Half way up each side wall of a machine guard, a level rail joins two corner posts 40 mm square that stand 1,320 mm apart, and carries the edge of a shelf with about half of a 27 kg power supply. From its front end, an upright meets it from below at 660 mm and a cross bar from inside at 530 mm; each of these has an M8 button-head screw in its end, whose head must be held in this rail and tightened with a 5 mm key. A second upright stands on the rail at 660 mm, tied to it by a plate on their inner faces, with an M6 screw and slot nut in each. The posts have 8 mm slots that take the same screws, windows and cover strips are fitted along the rail's faces, and 120 rails are needed a year for left and right walls.

Nearly everything that meets this rail ends in a screw head or wants a slot, so it is sawn from 40 × 40 aluminium profile with an 8 mm slot in each face. The slots hold the screw heads, the plate's nut, the window clips and the cover strips, and no further machining is needed for them.

It is cut to 1,320 mm. Both ends are tapped M8, 15 mm deep, in the profile's core hole, for the screws whose heads slide into the posts.

The two bars that are held by screws in their ends need a way for the key. A 6.5 mm hole runs upright through the core at 660 mm, and a level one at 530 mm. Both pass right through from slot to slot, so the same rail serves the left and right walls. A drill jig places them. The upper upright covers the top of the hole at 660 mm, so the screw there is tightened before that upright goes on.

CAD program (build123d, mm):

```python
"""Side mid rail, drawn along z from its front end, with y up."""

from functools import cache
from build123d import *

UP, DOWN = Vector(0, 0, 1), Vector(0, 0, -1)
LEFT = Vector(-1, 0, 0)
FRONT = Vector(0, -1, 0)


def grid(xs, ys, zs):
    """All points with these coordinates; each is a number or several."""
    xs, ys, zs = ([v] if isinstance(v, (int, float)) else v for v in (xs, ys, zs))
    return [(x, y, z) for x in xs for y in ys for z in zs]


PITCH = {3: 0.5, 4: 0.7, 5: 0.8, 6: 1, 8: 1.25, 10: 1.5, 16: 2}
CLEARANCE = {3: 3.4, 4: 4.5, 5: 5.5, 6: 6.6, 8: 9, 10: 11}
COUNTERBORE = {3: 6, 4: 7.5, 5: 9.5, 6: 11}
DRILL_POINT = 0.3  # height of a 118 degree point over its diameter
DEPTH = 1400
BAR, HALF = 40, 20
SLOT, LIP, SLOT_ROOM, SLOT_FLOOR = 8.2, 4.3, 20, 11.2  # opening, its depth, the width behind it, the whole depth
CORE, KEYHOLE, END_THREAD = 6.8, 6.5, 15
SPAN_Y = DEPTH - 2 * BAR
MIDDLE_Y = DEPTH / 2
SHELF_POST_Y = 570


def facing(at, z, x=None):
    return Plane(at, x_dir=x, z_dir=z).location


def shape(points, plane=Plane.XY):
    """A sketch through points; a third number rounds that corner."""
    with BuildSketch(plane) as sketch:
        Polygon(*[p[:2] for p in points], align=None)
        for x, y, radius in (p for p in points if len(p) > 2):
            fillet(sketch.vertices().sort_by_distance((x, y, 0))[0], radius)
    return sketch.sketch


def turned(*points):
    """A body of revolution about z through (diameter, z) points."""
    return Solid.revolve(Face(Wire.make_polygon([(d / 2, 0, z) for d, z in points])), 360, Axis.Z)


def sink(section, way, spots):
    """Cuts a round hole of that section, (diameter, depth) points from its mouth, at each spot."""
    with Locations(*[facing(spot, way) for spot in spots]):
        add(turned((0, 0), *section, *([(0, section[-1][1])] if section[-1][0] else [])), mode=Mode.SUBTRACT)


def drill(d, depth, way, spots, blind=False):
    sink([(d, 0), (d, depth)] + [(0, depth + DRILL_POINT * d)] * blind, way, spots)


def tap(m, depth, way, spots, blind=False, pitch=None):
    """A thread at its major diameter; under a blind one the tap drill goes three pitches further."""
    core, deep = round(m - (pitch or PITCH[m]), 1), depth + 3 * (pitch or PITCH[m])
    sink([(m, 0), (m, depth)] + [(core, depth), (core, deep), (0, deep + DRILL_POINT * core)] * blind, way, spots)


def profile_section():
    mouth, room, floor = SLOT / 2, SLOT_ROOM / 2, HALF - SLOT_FLOOR
    half_slot = [(HALF, mouth), (HALF - LIP, mouth), (HALF - LIP, room), (floor + 2.9, room), (floor, room - 2.9)]
    slot = shape(half_slot + [(x, -y) for x, y in half_slot[::-1]])
    with BuildSketch() as section:
        RectangleRounded(BAR, BAR, 2)
        Circle(CORE / 2, mode=Mode.SUBTRACT)
        with PolarLocations(0, 4):
            add(slot, mode=Mode.SUBTRACT)
        with GridLocations(30, 30, 2, 2):
            Rectangle(6, 6, mode=Mode.SUBTRACT)
    return section.sketch


def profile(length, across=(), upright=(), bolts=(), tapped=(True, True)):
    """A length of profile along z. A joint's screw lies in the slot; its key passes a hole along x (across) or y (upright)."""
    floor = HALF - SLOT_FLOOR
    with BuildPart() as part:
        extrude(profile_section(), length)
        for end, way, wanted in zip((0, length), (UP, DOWN), tapped):
            if wanted:
                tap(8, END_THREAD, way, [(0, 0, end)])
        if across:
            drill(KEYHOLE, 2 * floor, LEFT, grid(floor, 0, across))
        if upright:
            drill(KEYHOLE, 2 * floor, FRONT, grid(0, floor, upright))
        if bolts:
            drill(COUNTERBORE[6], LIP, FRONT, grid(0, HALF, bolts))
            drill(CLEARANCE[6], 2 * floor, FRONT, grid(0, floor, bolts))
    return part.part


def along_side(places):
    return [y - BAR for y in places]


@cache
def make_side_mid_rail():
    return profile(SPAN_Y, along_side([SHELF_POST_Y]), along_side([MIDDLE_Y]))


result = make_side_mid_rail()
```
